Every motor pod on our octocopter shows a navigation light on its outer side. The lamps are small LEDs on a circuit board inside the pod, and they look like bright points from outside. The cover you design must spread their light sideways and close the pod against rain.

Heights are from the boom's axis, radii from the motor's upright axis. The pod wall is round, with a 36.5 mm outer radius. It has a pocket for the cover, 46.3 mm wide and 14.3 mm high with round ends, centred at height 4.5. The pocket's floor is at radius 35.3. Behind it is an opening of 42 × 10 mm. The cover may stand up to 1 mm proud of the pod.

Pods get knocked in transport and stand in full sun. The pod is painted nylon. We need 400 a year.

Knocks rule out brittle acrylic, so the lens is clear polycarbonate. Full sun yellows the plain grade and makes it brittle, so it must be a UV-stabilised one. At 400 a year one small injection mould pays, and a moulded face is clear without polishing.

The lens is a piece of a cylinder, 46 × 14 mm with round ends, from radius 35.4 to 37. That makes an even 1.6 mm wall that fills and cools without sink marks. It leaves 0.15 mm round the edge and 0.1 mm under it for adhesive, on a ledge about 2 mm wide that seals the opening. The outer face stands 0.5 mm proud of the pod.

Eleven upright flutes on the inner face spread the light sideways. Each has a 2.5 mm radius and is 0.3 mm deep, at 4.5° spacing. They are 9 mm high, so they stay within the 10 mm opening and leave the bonded ledge smooth. The outside is plain and wipes clean.

The mould parts on the fluted face, with its gate on the upper edge.

The part in build123d (millimetres):

```python
"""Lens."""

import math
from build123d import *

LENS, LENS_Z, LENS_R = (46, 14), 4.5, (35.4, 37)
LENS_FLUTES, LENS_FLUTE, LENS_FLUTE_STEP = 11, (2.5, 0.3, 9), 4.5  # radius, depth, height; degrees


def polar(r, angle):
    return r * math.cos(math.radians(angle)), r * math.sin(math.radians(angle))


def rod(d, a, b):
    a, b = Vector(a), Vector(b)
    return Solid.make_cylinder(d / 2, (b - a).length, Plane(a, z_dir=b - a))


def lens_prism(grow):
    with BuildPart() as prism:
        with BuildSketch(Plane.YZ.offset(15)):
            with Locations((0, LENS_Z)):
                SlotOverall(LENS[0] + grow, LENS[1] + grow)
        extrude(amount=30)
    return prism.part


def lens_flutes():
    """Upright flutes in the lens' inner face spread the light."""
    r, depth, high = LENS_FLUTE
    spots = [polar(LENS_R[0] - r + depth, LENS_FLUTE_STEP * (k - LENS_FLUTES // 2)) for k in range(LENS_FLUTES)]
    return [rod(2 * r, (x, y, LENS_Z - high / 2), (x, y, LENS_Z + high / 2)) for x, y in spots]


with BuildPart() as lens:
    Cylinder(LENS_R[1], 40)
    Cylinder(LENS_R[0], 40, mode=Mode.SUBTRACT)
    add(lens_prism(0), mode=Mode.INTERSECT)
    for flute in lens_flutes():
        add(flute, mode=Mode.SUBTRACT)

result = lens.part
```
